- This upright joins the runner and the top rail of a washer's leg frame at the rear.
- Datum: the runner's top face, 40 mm wide. The rail, also 40 mm wide, has its underside 504 mm higher.
- A levelling foot comes up through the runner on the post's axis. Its nut is 19 mm across flats and 8.6 mm high, and the M12 stem stands 17 mm above the datum, more when the foot is screwed in.
- A cross brace, 30 x 30 mm, meets the inner side face with its axis at 114 mm. One M10 bolt with a 20 mm washer pulls it on from the outer face, through a sleeve of 16 mm outside diameter and 40 mm length.
- Load: up to 495 N downwards, from half of a full 60 kg washer plus 200 N on its grate.
- Wet workshop air.
- Needed: 6,000 a year.

A square tube does this job with two saw cuts and one cross hole. I use S235, 40 x 40 x 1.5 mm and 504 mm long, so its sides run flush with runner and rail and can be welded to both. Bare S235 would rust in the wet air, so the leg frame is painted black once it is welded.

It has to be hollow, because the foot's nut and stem stand inside it. The 37 mm bore clears the nut, which is 22 mm over its corners. As drawn, the stem ends 89 mm below the brace's sleeve, which leaves room to screw the foot in.

The weight hardly matters: 495 N on the 175 mm² beside the cross hole is 2.8 MPa. The brace bolt matters more, since tightening it would draw the 1.5 mm walls together. The sleeve takes that clamping force from face to face.

Its holes are 16.1 mm in both walls, countersunk 1 mm. The welds then lie in the countersinks and can be dressed flush, so brace and washer seat flat.

CAD program (build123d, mm):

```python
"""Rear post."""

from build123d import *

TUBE_WALL = 1.5
TUBE_R = 3  # outside corner of the square tubes
SKIRT_Z = 660
LEG_TUBE = 40
RUNNER_Z = 138
LEG_TOP = SKIRT_Z + 2
POST_SLEEVE = (11, 16)
SLEEVE_PLAY = 0.1
WELD_CHAMFER = 1  # round each sleeve, so that its weld can be dressed flush
BRACE_Z = 272
UP = (Align.CENTER, Align.CENTER, Align.MIN)
X, Y, Z = Vector(1, 0, 0), Vector(0, 1, 0), Vector(0, 0, 1)
SIDES = (-1, 1)


def at(point, z_dir=Z, x_dir=None):
    """A place: its origin, and where its own z and x point."""
    return Plane(point, x_dir or (Y if abs(Vector(z_dir).X) > 0.9 else X), z_dir).location


def sleeve_seats(points, d, along, across, walls=SIDES):
    """Holes through the walls of a tube for sleeves of diameter d, countersunk for the welds."""
    r = (d + SLEEVE_PLAY) / 2
    with Locations(*[at(Vector(p) + along * s * across / 2, along * -s) for p in points for s in walls]):
        Cylinder(r, 2 * TUBE_WALL, align=UP, mode=Mode.SUBTRACT)
        Cone(r + WELD_CHAMFER, r, WELD_CHAMFER, align=UP, mode=Mode.SUBTRACT)


def tube_section(face, w, h):
    with BuildSketch(face) as section:
        RectangleRounded(w, h, TUBE_R)
        RectangleRounded(w - 2 * TUBE_WALL, h - 2 * TUBE_WALL, TUBE_R - TUBE_WALL, mode=Mode.SUBTRACT)
    return section.sketch


foot = RUNNER_Z + LEG_TUBE / 2
with BuildPart() as post:
    extrude(tube_section(Plane.XY, LEG_TUBE, LEG_TUBE), amount=LEG_TOP - foot)
    sleeve_seats([(0, 0, BRACE_Z - foot)], POST_SLEEVE[1], X, LEG_TUBE)

result = post.part
```
